It closes the oil-filled gear room in the side of a robot's wrist, where it takes coolant spray and the odd knock. With the bending axis and the housing's flat joint face as datum, the room is a 121 mm bore, and the face round it reaches 84 mm back, 76 mm ahead and 74 mm up and down; a ring gear of 119 mm diameter turns in the bore and stands out of it by 3.5 mm at its rim and 6.5 mm within 71 mm diameter. A rubber gasket, 0.8 mm thick when squeezed, lies in the joint, the oil must be filled and drained through this part with the forearm level, and 3,000 are made a year.

The shape is a shallow dish with no undercuts, so it suits a permanent mould: A356, gravity die-cast, then faced, drilled, tumbled and painted.

The outline follows the housing's face. Inside, a round recess of 123 mm at the mouth and 122 mm at its floor gives the gear's rim about 1.5 mm all round. The floor lies 8 mm from the housing's face, 1.5 mm clear of the gear's highest point. The crown over it is 4 mm thick, so the part stands out only 12 mm, apart from two bosses.

Ten M4 screws go round the joint, because a soft gasket leaks where the screws are far apart. Their heads sit in 13 mm notches, on about 4 mm of metal, and don't stick out.

The two bosses are 48 mm above and below the axis and are tapped M8 for plugs. With the forearm level, the upper one fills and the lower one drains. They add 4 mm of height, so that the threads have enough length.

The model, in FreeCAD:

```python
"""Wrist cover.

x points ahead and z up, with the forearm level. The bending axis runs along y at x = 835, z = 0.
The housing's joint face is y = -95, and the cover stands out from it toward -y.
"""

import math
import FreeCAD as App
import Part
from FreeCAD import Vector


def mirrored(half):
    """A whole outline from its half on the +v side."""
    return half + [(u, -v, *r) for u, v, *r in reversed(half)]


FOREARM = 835
STOCK = 3  # on machined faces of castings
CLEAR = {4: 4.5}
WRIST_OUTER = -95
WRIST_CROWN = -107
GASKET_BACK = WRIST_OUTER - 0.8  # squeezed by a fifth
WRIST_COVER = mirrored([(FOREARM - 84, 26, 12), (FOREARM - 30, 74, 14), (FOREARM + 50, 74, 16), (FOREARM + 76, 46, 16)])
WRIST_COVER_SCREWS = [(FOREARM + u, v) for u, v in ((71, 0), *mirrored([(70, 44), (42, 69), (-24, 69), (-55, 45)]), (-79, 0))]
WRIST_COVER_SEATS = WRIST_OUTER - 5
WRIST_PLUGS, WRIST_PLUG_FACE = [(FOREARM, -48), (FOREARM, 48)], WRIST_CROWN - 4  # drain and filler


def outline(level, corners, by):
    """The rounded outline at a level, moved inward, its radii with it."""
    points = [Vector(u, level, v) for u, v, r in corners]
    arcs = []
    for k, p in enumerate(points):
        r = corners[k][2]
        a = (points[k - 1] - p).normalize()
        b = (points[(k + 1) % len(points)] - p).normalize()
        half = a.getAngle(b) / 2
        inward = (a + b).normalize()
        center = p + inward * (r / math.sin(half))
        first = p + a * (r / math.tan(half))
        last = p + b * (r / math.tan(half))
        scale = (r - by) / r
        arcs.append((center + (first - center) * scale, center - inward * (r - by), center + (last - center) * scale))
    edges = []
    for k, (first, middle, last) in enumerate(arcs):
        edges.append(Part.LineSegment(arcs[k - 1][2], first).toShape())
        edges.append(Part.Arc(first, middle, last).toShape())
    return Part.Wire(edges)


def drafted(corners, *levels):
    """Lofts an outline through (level, inset) pairs."""
    return Part.makeLoft([outline(level, corners, by) for level, by in levels], True, True)


def rods(d, start, end, places):
    """Cylinders along +y at places."""
    return [Part.makeCylinder(d / 2, end - start, Vector(u, start, v), Vector(0, 1, 0)) for u, v in places]


def wrist_cover_casting():
    cover = drafted(WRIST_COVER, (GASKET_BACK + STOCK, 0), (WRIST_CROWN + 3, 1), (WRIST_CROWN, 4))
    floor = WRIST_CROWN + 4
    room = Part.makeCone(61, 61.5, -90 - floor, Vector(FOREARM, floor, 0), Vector(0, 1, 0))
    room = room.makeFillet(3, [e for e in room.Edges if e.BoundBox.YMax < floor + 1])
    cover = cover.cut(room)
    for u, v in WRIST_PLUGS:
        boss = Part.makeCone(22 / 2, 17 / 2, WRIST_CROWN - WRIST_PLUG_FACE, Vector(u, WRIST_CROWN, v), Vector(0, -1, 0))
        cover = cover.fuse(boss)
    return cover.removeSplitter()


cover = wrist_cover_casting()

# joint face
cover = cover.cut(Part.makeBox(205, STOCK + 1, 190, Vector(730, GASKET_BACK, -95)))

# screw notches
cover = cover.cut(rods(13, WRIST_CROWN, WRIST_COVER_SEATS, WRIST_COVER_SCREWS))

# screw holes
cover = cover.cut(rods(CLEAR[4], WRIST_COVER_SEATS, WRIST_OUTER + 0.5, WRIST_COVER_SCREWS))

# oil plug threads
cover = cover.cut(rods(8, WRIST_PLUG_FACE, WRIST_PLUG_FACE + 11, WRIST_PLUGS))

result = cover.removeSplitter()
Part.show(result)
```
